- The conductor of an induction motor's rotor: it carries the induced current that makes the torque, and stirs the air inside the motor.
- Rotor core: 100 mm long, 94.3 mm in diameter. It has 28 closed slots from 29 to 46.75 mm radius, round-ended, 2.6 mm wide at the root and 5.2 mm at the top. They twist by 10 degrees over the length. The cage must fill them and join them at both ends.
- Shaft: a collar of 37 mm diameter stands against the core at the pump's end.
- Stator winding: its insulation and lacing begin at 47.9 mm radius beyond both core ends.
- Room along the shaft: 45 mm beyond each end of the core.
- Duty: 8.1 N m at 1,750 rpm, in a four-pole field that turns at 1,800 rpm.
- 3,000 a year.

The bars cannot be slid into twisted, closed slots, so the cage is cast straight into the stack, in a gravity die. A356 fills the narrow slots readily. The price is conductivity, only 39% IACS, so the sections are generous.

Each bar has 67.5 mm². With 28 bars and two pole pairs a ring carries 1 / (2 sin 12.9°) = 2.25 times the current of a bar. The end rings are 12 mm high and 26.5 mm wide, about 312 mm² with their draft, or 4.6 bars. Their current density is therefore half that of the bars.

The rings run from 20 to 46.5 mm radius. That clears the shaft's collar by 1.5 mm and the winding's lacing by 1.4 mm.

At rated torque the cage turns 50 rpm slower than the field and loses 8.1 x 5.24 rad/s = 42 W as heat. Seven blades on each ring, 9 mm high and 3 mm thick, drive air over the end turns.

CAD program (build123d, mm):

```python
"""Rotor cage. Each end ring has blades that drive the air over the end turns."""

import math
from build123d import *

CORE_LENGTH = 100
STATOR_BORE = 95
AIR_GAP = 0.35
SLOTS = 36
SLOT_PITCH = 360 / SLOTS
BARS = 28
END_RING = 12
END_RING_IN_R = 20
END_RING_OUT_R = 46.5
BAR_ROOT_R, BAR_ROOT_WIDE, BAR_TOP_WIDE = 29, 2.6, 5.2  # round-ended bars between teeth of nearly even width
SLOT_BRIDGE = 0.4  # the iron over each bar, as ground: so thin that it saturates, and little flux leaks across it
ROTOR_D, SKEW = STATOR_BORE - 2 * AIR_GAP, SLOT_PITCH
BAR_TOP_R = ROTOR_D / 2 - SLOT_BRIDGE
WAFTERS, WAFTER_HIGH, WAFTER_THICK = 7, 9, 3
END_RING_R = (END_RING_IN_R + END_RING_OUT_R) / 2


def pattern(count, first):
    """Angles at even steps round the axis."""
    return [first + k * 360 / count for k in range(count)]


def outline(corners, plane=Plane.XZ):
    """A face through corners (u, v) or (u, v, radius). On the default plane they are (r, z), to be revolved about Z."""
    with BuildSketch() as sketch:
        with BuildLine():
            Polyline(*[corner[:2] for corner in corners], close=True)
        make_face()
        for u, v, radius in [corner for corner in corners if len(corner) == 3]:
            fillet(sketch.vertices().sort_by_distance((u, v, 0))[0], radius)
    face = sketch.face()
    return plane * (face if face.normal_at().Z > 0 else -face)


def rotor_bars():
    """Skewed, in closed slots."""
    root, top = BAR_ROOT_WIDE / 2, BAR_TOP_WIDE / 2
    inner, outer = Vector(BAR_ROOT_R + root, 0), Vector(BAR_TOP_R - top, 0)
    flank = 90 + math.degrees(math.asin((top - root) / (outer - inner).length))
    with BuildSketch() as section:
        with BuildLine():
            head = CenterArc(outer, top, -flank, 2 * flank)
            foot = CenterArc(inner, root, flank, 360 - 2 * flank)
            Line(head @ 1, foot @ 0)
            Line(foot @ 1, head @ 0)
        make_face()
    bar = Solid.extrude_linear_with_rotation(section.face(), (0, 0, 0), (0, 0, CORE_LENGTH), SKEW)
    return [bar.rotate(Axis.Z, angle) for angle in pattern(BARS, 0)]


with BuildPart() as end_ring:
    revolve(outline([(END_RING_IN_R, 0), (END_RING_OUT_R, 0), (END_RING_OUT_R - 0.5, END_RING, 1), (END_RING_IN_R + 0.5, END_RING, 1)]), Axis.Z)
    with BuildSketch(Plane.XY.offset(END_RING)):
        with PolarLocations(END_RING_R, WAFTERS):
            SlotOverall(END_RING_OUT_R - END_RING_IN_R - 6, WAFTER_THICK)
    extrude(amount=WAFTER_HIGH, taper=2)
    top = end_ring.faces().filter_by(Axis.Z).sort_by(Axis.Z)[1]
    fillet([edge for root in top.inner_wires() for edge in root.edges()], 0.8)
with BuildPart() as cage:
    add([*rotor_bars(), end_ring.part.mirror(Plane.XY), end_ring.part.moved(Pos(0, 0, CORE_LENGTH))])

result = cage.part
```
